A sliding lid made of hinged slats needs its front member: the bar that the drive pulls and that meets the rim when the lid shuts.

Take the hinge axis to the first slat as datum, with y in the closing direction.
- That slat ends in a round bead, 4.4 mm across, on a neck 1.3 mm thick. It leaves rearward and swings from -2° to 28°, counted downward.
- Guides at both sides have grooves 10.4 mm high, centred on the axis, with floors 478 mm apart.
- A belt clamp is screwed on below at each side: M3 threads at 214 mm from the middle, at y = 10.5 and 19.5. Its top face is 4 mm below the axis.
- Shut, the bar should lightly press a rubber safety edge whose face is at y = 27.

The belts pull with 80 N to close and 150 N to free an iced lid. Hands touch the bar, outdoors. 1,000 a year.

The hinge, body and nose have the same section over the whole width, so the bar is a 6063-T6 extrusion, sawn to 476.6 mm and painted. That leaves 0.7 mm at each groove's floor.

The socket has a 4.9 mm bore for the 4.4 mm bead. Its mouth spans 66°: the swing takes 30° and the neck's thickness 31°. The mouth is only 2.7 mm wide at the bore, so the bead can't pull out and the slat is slid in from the end.

The body is solid and 8 mm thick, which puts its underside on the clamps and leaves 2.4 mm of play in the grooves. The nose has a 4 mm radius, gentle on a hand, and reaches y = 28, so it presses the rubber by 1 mm.

Four countersunk holes take the clamps' M3 screws, whose heads lie flush with the top.

CAD program (FreeCAD, mm):

```python
"""Lead bar."""

import math
import FreeCAD as App
import Part
from FreeCAD import Vector

SLAT_HALF = 238.3
SLAT_R = 4
SOCKET_R = 2.45
LEAD_Y, LEAD_W = 332, 28
CLAMP_X = 214
CLAMP_Y = LEAD_Y + 15
X = Vector(1, 0, 0)
Z = Vector(0, 0, 1)


def polar(radius, degrees):
    return Vector(-SLAT_HALF, radius * math.cos(math.radians(degrees)), radius * math.sin(math.radians(degrees)))


def point(y, z):
    return Vector(-SLAT_HALF, y, z)


# The slot through which the next slat's neck leaves the socket
JAW_TOP, JAW_BOTTOM = 160, 226

CLAMP_SCREWS = [(s * CLAMP_X, CLAMP_Y + d) for s in (1, -1) for d in (-4.5, 4.5)]


def make_lead_bar():
    far_y = LEAD_W - SLAT_R
    profile = [
        Part.Arc(polar(SLAT_R, JAW_TOP), polar(SLAT_R, (JAW_TOP + 90) / 2), point(0, SLAT_R)),
        Part.LineSegment(point(0, SLAT_R), point(far_y, SLAT_R)),
        Part.Arc(point(far_y, SLAT_R), point(LEAD_W, 0), point(far_y, -SLAT_R)),
        Part.LineSegment(point(far_y, -SLAT_R), point(0, -SLAT_R)),
        Part.Arc(point(0, -SLAT_R), polar(SLAT_R, (JAW_BOTTOM + 270) / 2), polar(SLAT_R, JAW_BOTTOM)),
        Part.LineSegment(polar(SLAT_R, JAW_BOTTOM), polar(SOCKET_R, JAW_BOTTOM)),
        Part.Arc(
            polar(SOCKET_R, JAW_BOTTOM),
            polar(SOCKET_R, (JAW_BOTTOM + JAW_TOP + 360) / 2),
            polar(SOCKET_R, JAW_TOP),
        ),
        Part.LineSegment(polar(SOCKET_R, JAW_TOP), polar(SLAT_R, JAW_TOP)),
    ]
    face = Part.Face(Part.Wire([curve.toShape() for curve in profile]))
    bar = face.extrude(X * (2 * SLAT_HALF))

    spots = [Vector(x, y - LEAD_Y, SLAT_R) for x, y in CLAMP_SCREWS]
    for p in spots:
        bar = bar.cut(Part.makeCylinder(3.4 / 2, 2 * SLAT_R, p, -Z))
        bar = bar.cut(Part.makeCone(6.8 / 2, 3.4 / 2, 1.7, p, -Z))
    return bar


result = make_lead_bar()
Part.show(result)
```
